The elbow of a 5 kg robot holds two drives at right angles. Datum: y along the elbow axis, −x toward the forearm, z up.

Elbow reducer: seats at y = 44, facing +y; spigot 78 x 16, eight M4 on 88. Its motor: y = 12, facing −y; pilot 50, four M5 on 70. A 22 x 35 x 7 shaft seal lies between. Forearm reducer: x = −117, z = 57, facing −x; body 64, 28.5 deep, eight M3 on 74. Its motor plate: two M5 at x = −72, y = ±26.2, z = 83.2.

The lower arm's hub turns at y = 63. Its stop block, x = −6 to 26, y = 49 to 69 and 64 below the axis, must be met at −83° and +97°. A 19 mm conduit enters from +y. Both motors come out through covered openings. A 4 mm gauge pin sets the zero of each axis: from the lower arm at x = −59, z = 6, and from the forearm at y = 0, z = 106. The elbow reducer is greased from below, through an M6 port behind its spigot.

Peak torque is 245 N m. Each kilogram here costs the shoulder 4 N m. Oil mist; 1,000 yearly.

Two bores at right angles, a closed shell and low weight point to one aluminium casting. I use A356, sand-cast round a single core that comes out through the openings.

The general wall is 5 mm. Metal is added where screws pull: 18 mm at the nose, which carries the forearm, and 10 mm under the slanted rear face. The barrel round the elbow reducer ends at y = 62, 1 mm clear of the turning hub. Most machined faces have 2.5 mm of stock.

The elbow motor goes in from the −y side, through a teardrop opening. The rear is cut off at a slant, so the forearm's motor and belt can be reached from above and behind.

Two cast lugs, one in front of the barrel and one behind it, meet the stop block at the two ends of travel. Each has a flat that lies square on the block at its own angle and takes about 245/0.064 = 3.8 kN from the drive at its peak. A crash at full speed is worse: at 370°/s, 5 kg at the flange, 0.54 m out, move at 3.5 m/s and carry 5 x 3.5²/2 = 31 J. The 6 mm of TPU at the block's end give way by about half, so stopping this load adds 31/0.003 = 10 kN on average. With the drive's push a lug must stand 14 kN, and more because forearm, wrist and the motor's rotor have to be stopped too. Before the series starts, each lug has to stand a run into the block at full speed with 5 kg. A pad above the barrel takes the conduit's gland, over a 20 mm hole.

CAD program (build123d, mm):

```python
"""Elbow housing."""

import math
from bisect import bisect
from collections import namedtuple
from functools import cache
from itertools import accumulate
from build123d import *

X, Y, Z = Vector(1, 0, 0), Vector(0, 1, 0), Vector(0, 0, 1)
UP = (Align.CENTER, Align.CENTER, Align.MIN)
Pad = namedtuple("Pad", "name way at w h r over")  # a milled face, w x h with corners r, cleared to "over" above it
Seat = namedtuple("Seat", "name way at d depth")  # a bore, H7, with a lead-in
Holes = namedtuple("Holes", "name way points d depth kind")  # kind: drill, sink, ream, ream through, tap, tap through


def ring(centre, axis, pcd, count, start=0):
    """Points evenly spaced on a bolt circle about X, Y or Z."""
    u, v = (Y, Z) if axis == X else (X, Z) if axis == Y else (X, Y)
    turns = [math.radians(start + 360 * k / count) for k in range(count)]
    return [Vector(centre) + (u * math.cos(t) + v * math.sin(t)) * (pcd / 2) for t in turns]


def swung(circles, angle):
    """Circles (x, z, r) turned about Y."""
    return [((p := Vector(x, 0, z).rotate(Axis.Y, angle)).X, p.Z, r) for x, z, r in circles]


def shifted(points, by):
    return [Vector(p) + by for p in points]


def round_pad(name, way, at, d, over):
    return Pad(name, way, at, d, d, d / 2, over)


def flanks(circles):
    """For an outline drawn anticlockwise round circles (x, y, r): the way that each straight side faces, in degrees."""
    pairs = zip(circles, circles[1:] + circles[:1])
    return [math.degrees(math.atan2(b[1] - a[1], b[0] - a[0]) - math.acos((a[2] - b[2]) / math.dist(a[:2], b[:2]))) for a, b in pairs]


def on_arc(circle, angle, inset=0):
    x, y, r = circle
    return x + (r - inset) * math.cos(math.radians(angle)), y + (r - inset) * math.sin(math.radians(angle)), angle


def on_flank(circles, k, part, inset):
    between = [a + (b - a) * part for a, b in zip(circles[k], circles[(k + 1) % len(circles)])]
    return on_arc(between, flanks(circles)[k], inset)


ARM_L = 395
ELBOW_OFFSET = 57
J3_STOPS = (-83, 97)
STOCK, DRAFT = 2.5, 1.5  # on cast faces that are machined; degrees
SLOPE = math.tan(math.radians(DRAFT))
LEAD = 0.5  # lead-in chamfer
PITCH = {3: 0.5, 4: 0.7, 5: 0.8, 6: 1, 8: 1.25}
CLEAR = {3: 3.4, 4: 4.5, 5: 5.5, 6: 6.6}
ZERO_D = 4  # a gauge pin across each joint sets its zero: J3, the elbow, at 0; J4, the forearm, at a quarter turn
Motor = namedtuple("Motor", "frame length flange_t pilot pilot_l pcd m screws shaft_d shaft_l cap_w cap_l rotor_d rotor_l")
MOTOR_60 = Motor(60, 112, 7, 50, 3, 70, 5, 4, 14, 30, 50, 24, 32, 32)
Cycloid = namedtuple("Cycloid", "spigot spigot_l flange flange_t body body_h out out_h pcd n m out_pcd out_n")  # heights from the flange's seat
J3_UNIT = Cycloid(78, 16, 98, 10, 78, 17, 64, 22, 88, 8, 4, 46, 6)
INPUT_SEAL = (22, 35, 7)
GREASE_M = 6
Wave = namedtuple("Wave", "body front back flange flange_t pcd n out out_h out_pcd out_n out_m")  # front, back, out_h: from the flange's seat
J4_UNIT = Wave(64, 17, 28.5, 84, 7, 74, 8, 54, 20, 40, 8, 3)
J3_MOTOR_Y, J3_SEAT_Y = 12, 44
J3_STOP = (32, 13, 20)
J3_STOP_AT = Vector(10, 69, ARM_L - 64)
J3_ZERO_AT = Vector(-59, 0, 6)
NOSE_X, NOSE_WALL, ELBOW_WALL = -117, 18, 5
NOSE = Vector(NOSE_X, 0, ELBOW_OFFSET)
ELBOW_ROWS = [  # along the forearm; underside and top; both sides; fullness; parting
    (NOSE_X - 3, 14, 100, -43, 43, 2, 0), (-110, 13, 104, -43, 43, 2.1, 0), (-98, 10, 116, -45, 45, 2.4, 0), (-82, 4, 126, -48, 48, 2.7, 0),
    (-48, -14, 138, -50, 50, 3.2, 0), (-18, -26, 140, -51, 51, 3.8, 0), (30, -16, 140, -51, 51, 4, 0), (67, 33, 140, -51, 51, 4, 0)]
BARREL_R, BARREL_Y, SIDE_Y = 55, 62, -64
TEARDROP = [(0, 0, 58), (-37, 70, 19)]
CAP_LAND, CAP_EDGE = 7.5, 3.7  # width of the face under a cap; its screws from the edge
REAR_TILT, REAR_WALL = 37, 10
REAR = Plane(Pos(-16, 0, 137) * Rot(0, 90 - REAR_TILT, 0))  # the slanted face; its x runs down the slope
REAR_RIM = [(14, 21, 14), (14, -21, 14), (110, -31, 16), (110, 31, 16)]
TOP_PADS = [(-77, 132, 17), (-35, 144, 29)]  # x, height, half width
TOP_PLATEAU = [(-80, 122, 5), (-52, 122, 5), (-30, 136, 5), (-48, 134, 5)]
SIDE_PAD = (-79, 55, 26, 26, 5)
J4_ZERO_R, J4_ZERO_BACK = 49, 4
LUG_FORMS = [[(-22, -42, 2), (-7, -67, 4), (-2, -69, 2), (-2, -46, 2)], [(2, -40, 2), (2, -66, 2), (6, -63, 4), (18, -28, 2)]]  # lower and upper lug, each from the end of the J3 stop on which its flat lies
ELBOW_LUGS = [swung([(J3_STOP_AT.X + s * J3_STOP[0] / 2 + x, z, r) for x, z, r in form], -stop) for s, form, stop in zip((-1, 1), LUG_FORMS, J3_STOPS)]
GLAND_AT = Vector(-18, 52, 78)
GLAND_SCREWS = 40
POST_X, POST_R = -72, 7  # posts of the J4 motor plate
POST_POINTS = ring((POST_X, 0, ELBOW_OFFSET), X, J4_UNIT.pcd, 4, 45)[:2]
Cap = namedtuple("Cap", "levels blend wall flare screws cove", defaults=[None])  # levels: height, tilt, outline; flare: of the notch round each screw
REAR_COVE = [(41, 16, 8), (70, 12, 8), (70, 50, 8), (31, 50, 8)]  # y, z: a hollow along each flank, which leaves a low shoulder at the rim
SIDE_CAP = Cap([(0, 0, TEARDROP), (47, 0, [(3, -2, 48), (-25, 50, 13)]), (59, 0, [(3, -2, 38), (-19, 38, 8)])], 8, 2.5, 5,
               [on_arc(TEARDROP[0], a, CAP_EDGE) for a in (205, 280, 355)] + [on_flank(TEARDROP, k, t, CAP_EDGE) for k, t in ((0, 0.6), (1, 0.45))])
REAR_CAP = Cap([(0, 0, REAR_RIM), (19, 2, [(21, 18, 13), (21, -18, 13), (104, -27, 15), (104, 27, 15)]), (31, 5, [(35, 15, 8), (35, -15, 8), (98, -22, 9), (98, 22, 9)])], 8, 2.5, 7,
               [on_flank(REAR_RIM, k, t, CAP_EDGE) for k, t in ((0, 0.05), (0, 0.95), (1, 0.45), (2, 0.1), (2, 0.9), (3, 0.55))], REAR_COVE)
NOSE_FACE = round_pad("nose", -X, NOSE, 100, 4)
J4_UNIT_SEAT = Seat("reducer seat", -X, NOSE, J4_UNIT.body, J4_UNIT.back + 2)
J4_UNIT_THREADS = Holes("reducer screws", -X, ring(NOSE, X, J4_UNIT.pcd, J4_UNIT.n, 22.5), 3, 10, "tap")
POST_RELIEF = Holes("post relief", -X, shifted(POST_POINTS, X * (NOSE_X - POST_X)), CLEAR[5], 31, "sink")
POST_THREADS = Holes("motor plate screws", -X, shifted(POST_RELIEF.points, X * POST_RELIEF.depth), 5, POST_X - NOSE_X - POST_RELIEF.depth, "tap through")
POST_FACES = [round_pad("post", X, p, 2 * POST_R + 1, 3) for p in POST_POINTS]
BARREL_FACE = Pad("barrel", Y, (-2, BARREL_Y, 2), 160, 130, 30, 4)
J3_FLANGE_FACE = round_pad("reducer flange", Y, Y * J3_SEAT_Y, J3_UNIT.flange + 1, BARREL_Y - J3_SEAT_Y)
J3_UNIT_SEAT = Seat("reducer seat", Y, J3_FLANGE_FACE.at, J3_UNIT.spigot, J3_UNIT.spigot_l + 3)
J3_UNIT_THREADS = Holes("reducer screws", Y, ring(J3_FLANGE_FACE.at, Y, J3_UNIT.pcd, J3_UNIT.n, 180 / J3_UNIT.n), J3_UNIT.m, 12, "tap")
J3_SEAL_SEAT = Seat("seal seat", Y, J3_UNIT_SEAT.at - Y * J3_UNIT_SEAT.depth, INPUT_SEAL[1], INPUT_SEAL[2] + 0.5)
J3_SHAFT_HOLE = Seat("shaft hole", Y, J3_SEAL_SEAT.at - Y * J3_SEAL_SEAT.depth, 30, 3)
J3_MOTOR_THREADS = Holes("J3 motor screws", -Y, ring(Y * J3_MOTOR_Y, Y, MOTOR_60.pcd, 4, 45), MOTOR_60.m, 8.2, "tap")  # blind: the grease room lies behind
J3_GREASE = Holes("J3 grease port", -Z, [J3_SEAL_SEAT.at + (0, 1.5, 1 - BARREL_R)], GREASE_M, 14, "tap")  # under the barrel, midway between two reducer screws; it opens behind the reducer
J3_GREASE_FACE = Pad("flat for the grease plug", -Z, J3_GREASE.points[0] + Y * 14, 40, 46, 0.1, 4)
ELBOW_ZEROS = [Holes("J3 zero", Y, [J3_ZERO_AT + Y * BARREL_Y], ZERO_D, 8, "ream"), Holes("J4 zero", -X, [NOSE + (J4_ZERO_BACK, 0, J4_ZERO_R)], ZERO_D, 6, "ream")]
ELBOW_CLIP_FACE = round_pad("clip seat", -Y, Vector(-12, J3_MOTOR_Y, 47), 30, 4)
ELBOW_CLIP_THREAD = Holes("cable clip", -Y, [ELBOW_CLIP_FACE.at], 5, 8, "tap")
GLAND_FACE = Pad("gland pad", Y, GLAND_AT, 58, 36, 10, 4)
GLAND_HOLE = Holes("cable way", Y, [GLAND_AT], 20, 12, "drill")
GLAND_THREADS = Holes("gland screws", Y, ring(GLAND_AT, Y, GLAND_SCREWS, 2), 4, 9, "tap through")
SIDE_FACE = Pad("side cap face", -Y, (0, SIDE_Y, 15), 126, 158, 20, 4)
SIDE_THREADS = Holes("side cap screws", -Y, [Vector(x, SIDE_Y, z) for x, z, _ in SIDE_CAP.screws], 3, 7, "tap")
J3_MOTOR_FACE = Pad("J3 motor pad", -Y, Y * J3_MOTOR_Y, 86, 70, 20, 4)
J3_MOTOR_SEAT = Seat("J3 motor pilot", -Y, J3_MOTOR_FACE.at, MOTOR_60.pilot, MOTOR_60.pilot_l + 0.5)
REAR_FACE = Pad("rear cap face", REAR.z_dir, REAR.origin + REAR.x_dir * 66, 176, 106, 10, 8)
REAR_THREADS = Holes("rear cap screws", REAR.z_dir, [REAR.from_local_coords((x, y, 0)) for x, y, _ in REAR_CAP.screws], 3, 6.5, "tap")
GATE_RELIEF = Holes("relief for the gate mark of the cap", REAR.z_dir, [REAR.origin + REAR.x_dir * (max(x + r for x, _, r in REAR_RIM) - 1.5)], 5.5, 0.3, "sink")
TOP_FACES = [Pad("load pad", Z, (x, 0, z), 18, 2 * w + 8, 6, 4) for x, z, w in TOP_PADS]
TOP_THREADS = [Holes("load pad", Z, [Vector(x, y, z) for y in (6 - w, w - 6)], 4, 6, "tap") for x, z, w in TOP_PADS]


def section(x, y0, y1, z0, z1, n, mid, slope):
    """The outline across X at x: y0 to y1 wide at height mid, z0 to z1 high. n: 2 an ellipse, 3 full, 6 nearly square; (above, below) if they differ. Both halves lean in from mid by slope, the draft."""
    y, half, edges = (y0 + y1) / 2, (y1 - y0) / 2, []
    for high, power in zip((z1 - mid, z0 - mid), n if isinstance(n, tuple) else (n, n)):
        lean = min(slope * abs(high), 0.6 * half)
        turns = [k * math.pi / 400 for k in range(401)]
        rise = [abs(math.sin(t)) ** (2 / power) if 0 < k < 400 else 0 for k, t in enumerate(turns)]
        fine = [Vector(x, y + (half - lean * r) * math.copysign(abs(math.cos(t)) ** (2 / power), math.cos(t)), mid + high * r) for t, r in zip(turns, rise)]
        run = [0, *accumulate((b - a).length for a, b in zip(fine, fine[1:]))]
        spots = [(bisect(run, s := run[-1] * k / 12) - 1, s) for k in range(1, 12)]
        points = [fine[0], *(fine[i] + (fine[i + 1] - fine[i]) * ((s - run[i]) / (run[i + 1] - run[i])) for i, s in spots), fine[-1]]
        ways = [Vector(0, -lean, way * high).normalized() * (run[-1] / 12) for way in (1, -1)]
        edges.append(Edge.make_spline(points, ways, parameters=list(range(13)), scale=False))
    return Wire(edges)


def even(rows):
    """Rows at even steps, on curves that pass through the given ones and never overshoot them: a loft through uneven sections bulges."""
    flat = [(*r[:5], *(r[5] if isinstance(r[5], tuple) else (r[5], r[5])), r[6]) for r in rows]
    steps = [math.hypot(b[0] - a[0], max(abs(v - u) for u, v in zip(a[1:5], b[1:5]))) for a, b in zip(flat, flat[1:])]
    rates = [[(v - u) / h for u, v in zip(a, b)] for a, b, h in zip(flat, flat[1:], steps)]
    slopes = [rates[0], *([2 * p * q / (p + q) if p * q > 0 else 0 for p, q in zip(a, b)] for a, b in zip(rates, rates[1:])), rates[-1]]
    out, count = [], min(max(round(sum(steps) / 15), 20), 40)
    for i in range(count):
        s, k = i * sum(steps) / (count - 1), 0
        while k < len(steps) - 1 and s > steps[k]:
            s, k = s - steps[k], k + 1
        t, h = s / steps[k], steps[k]
        r = [(1 + 2 * t) * (1 - t) ** 2 * a + t * (1 - t) ** 2 * h * p + t * t * (3 - 2 * t) * b + t * t * (t - 1) * h * q for a, b, p, q in zip(flat[k], flat[k + 1], slopes[k], slopes[k + 1])]
        out.append((*r[:5], (r[5], r[6]), r[7]))
    return out


def body(rows, at, wall=0):
    """A smooth solid through rows (x, y0, y1, z0, z1, n, mid), laid out on the plane at; with wall, the room inside it."""
    slope = lambda k, i: (rows[min(k + 1, len(rows) - 1)][i] - rows[max(k - 1, 0)][i]) / (rows[min(k + 1, len(rows) - 1)][0] - rows[max(k - 1, 0)][0])
    inner = [(r[0], *(r[i] + wall * math.hypot(1, slope(k, i)) * (1 if i % 2 else -1) for i in range(1, 5)), *r[5:]) for k, r in enumerate(rows)]
    return Solid.make_loft([at * section(*r, SLOPE) for r in even(inner)])


def facing(way, at=(0, 0, 0)):
    """The plane through at that looks along way; its x is the piece's x, or y if it looks along x."""
    return Plane(origin=at, x_dir=Y if abs(way.X) > 0.999 else X - way * way.X, z_dir=way)


def across(y):
    """The plane at y, with the piece's x and z as its axes."""
    return Plane.XZ.offset(-y)


def outline(circles, inset=0):
    """The face inside a band stretched round circles (x, y, r)."""
    ways, edges = flanks(circles), []
    for k, circle in enumerate(circles):
        start, sweep = ways[k - 1], (ways[k] - ways[k - 1]) % 360
        edges.append(Edge.make_three_point_arc(*(on_arc(circle, start + sweep * t, inset)[:2] for t in (0, 0.5, 1))))
        edges.append(Edge.make_line(on_arc(circle, ways[k], inset)[:2], on_arc(circles[(k + 1) % len(circles)], ways[k], inset)[:2]))
    return Face(Wire(edges))


def oblong(x, y, w, h, r):
    """The corner circles of a rounded rectangle."""
    return [(x + u * (w / 2 - r), y + v * (h / 2 - r), r) for u, v in ((1, 1), (-1, 1), (-1, -1), (1, -1))]


def drafted(circles, *ys, inset=0, draft=DRAFT, widest=0, mode=Mode.ADD):
    """A prism along y through the given stations, drawn in from its widest one."""
    loft([across(y) * outline(circles, inset + abs(y - widest) * math.tan(math.radians(draft))) for y in ys], ruled=True, mode=mode)


def turned(*points, mode=Mode.ADD):
    """A body of revolution about z from its (radius, z) corners; a third number rounds a corner."""
    half = Face(Wire.make_polygon([(r, 0, z) for r, z, *_ in points]))
    for r, z, blend in (corner for corner in points if len(corner) == 3):
        half = half.fillet_2d(blend, half.vertices().sort_by_distance((r, 0, z))[:1])
    revolve(half, Axis.Z, mode=mode)


def rod(d, z0, z1, mode=Mode.ADD):
    with Locations((0, 0, z0)):
        Cylinder(d / 2, z1 - z0, align=UP, mode=mode)


def face_off(*pads):
    rooms = []
    for pad in pads:
        with BuildPart(mode=Mode.PRIVATE) as room:
            with BuildSketch(facing(pad.way, pad.at)):
                if pad.w == pad.h == 2 * pad.r:
                    Circle(pad.r)
                else:
                    RectangleRounded(pad.w, pad.h, pad.r)
            extrude(amount=pad.over)
        rooms.append(room.part)
    add(rooms, mode=Mode.SUBTRACT)


def bore(*seats):
    rooms = []
    for seat in seats:
        r = seat.d / 2
        with BuildPart(mode=Mode.PRIVATE) as room:
            turned((0, 0), (r + LEAD, 0), (r, -LEAD), (r, -seat.depth), (0, -seat.depth))
        rooms.append(facing(seat.way, seat.at) * room.part)
    add(rooms, mode=Mode.SUBTRACT)


def pilot_hole(holes):
    """Diameter and depth of the drill that goes before a tap or a reamer."""
    if holes.kind.startswith("ream"):
        return holes.d - 0.2, holes.depth + 1
    return holes.d - PITCH[holes.d], holes.depth + 3 * PITCH[holes.d]


def drill(*patterns):
    rooms = []
    for holes in patterns:
        r, floor = holes.d / 2, [(0, -holes.depth)]
        if holes.kind in ("tap", "ream"):
            d, depth = pilot_hole(holes)
            floor = [(d / 2, -holes.depth), (d / 2, -depth), (0, -depth - d / 2 * math.tan(math.radians(20)))]
        with BuildPart(mode=Mode.PRIVATE) as room:
            turned((0, 0), (r, 0), (r, -holes.depth), *floor)
        rooms += [facing(holes.way, p) * room.part for p in holes.points]
    add(rooms, mode=Mode.SUBTRACT)


@cache
def elbow_skin():
    with BuildPart() as skin:
        add(body(ELBOW_ROWS, Plane.XZ))
        split(bisect_by=REAR.offset(STOCK), keep=Keep.BOTTOM)
        drafted(TEARDROP, SIDE_Y - STOCK, 0, widest=SIDE_Y, draft=-1)
        with Locations(facing(Y)):
            Cone(BARREL_R + 2, BARREL_R, BARREL_Y + STOCK, align=UP)
        for lug in ELBOW_LUGS:
            drafted(lug, 0, BARREL_Y + STOCK, inset=(J3_STOP_AT.Y - J3_STOP[2]) * -math.tan(math.radians(1)), draft=1)
        drafted([(GLAND_AT.X + x, GLAND_AT.Z + z, r) for x, z, r in ((20, 0, 8), (0, 1, 16), (-20, 0, 8), (0, -1, 16))], 40, GLAND_AT.Y + STOCK)
        for x, z, w in TOP_PADS:
            drafted(oblong(x, z - 6, 13, 12 + 2 * STOCK, 2), -w, 0, w)
        drafted(TOP_PLATEAU, -22, 0, 22)
        drafted(oblong(*SIDE_PAD), -50.5, -42, widest=-42, draft=12)
        drafted(oblong(NOSE_X + J4_ZERO_BACK + 13, 108, 26, 20, 2), -8, 0, 8, draft=4)  # zero lug of J4
    return skin.part


@cache
def elbow_room():
    with BuildPart() as room:
        add(body(ELBOW_ROWS, Plane.XZ, ELBOW_WALL))
        split(bisect_by=REAR.offset(-REAR_WALL), keep=Keep.BOTTOM)
        split(bisect_by=Plane.YZ.offset(NOSE_X + NOSE_WALL))
        drafted(TEARDROP, SIDE_Y - STOCK, J3_MOTOR_Y - STOCK, inset=CAP_LAND, draft=0)
        extrude(REAR.offset(-REAR_WALL - 2) * outline(REAR_RIM, CAP_LAND), REAR_WALL + 8, dir=REAR.z_dir)
        with Locations(facing(Y)):
            rod(2 * BARREL_R - 2, J3_MOTOR_Y - STOCK, BARREL_Y, Mode.SUBTRACT)
            rod(J3_SHAFT_HOLE.d - 2 * STOCK, 0, BARREL_Y)
            rod(J3_UNIT.spigot - 2 * STOCK, J3_SEAL_SEAT.at.Y + STOCK, BARREL_Y)
            rod(J3_FLANGE_FACE.w - 2 * STOCK, J3_SEAT_Y + STOCK, BARREL_Y + 6)
        for at in POST_POINTS:
            with Locations(facing(X, at)):
                rod(2 * POST_R, NOSE_X - POST_X, STOCK - 0.5, Mode.SUBTRACT)
        with Locations(facing(X, NOSE)):
            rod(J4_UNIT.body - 2 * STOCK, -6, NOSE_WALL + 2)
    return room.part


with BuildPart() as housing:
    add(elbow_skin())
    add(elbow_room(), mode=Mode.SUBTRACT)
    face_off(NOSE_FACE, BARREL_FACE, J3_FLANGE_FACE, GLAND_FACE, SIDE_FACE, J3_MOTOR_FACE, ELBOW_CLIP_FACE, REAR_FACE, *POST_FACES, *TOP_FACES, J3_GREASE_FACE)
    bore(J4_UNIT_SEAT, J3_UNIT_SEAT, J3_SEAL_SEAT, J3_SHAFT_HOLE, J3_MOTOR_SEAT)
    drill(J4_UNIT_THREADS, POST_RELIEF, POST_THREADS, J3_UNIT_THREADS, J3_MOTOR_THREADS, J3_GREASE, ELBOW_CLIP_THREAD, GLAND_HOLE, GLAND_THREADS, SIDE_THREADS, REAR_THREADS, GATE_RELIEF, *TOP_THREADS, *ELBOW_ZEROS)

result = housing.part
```
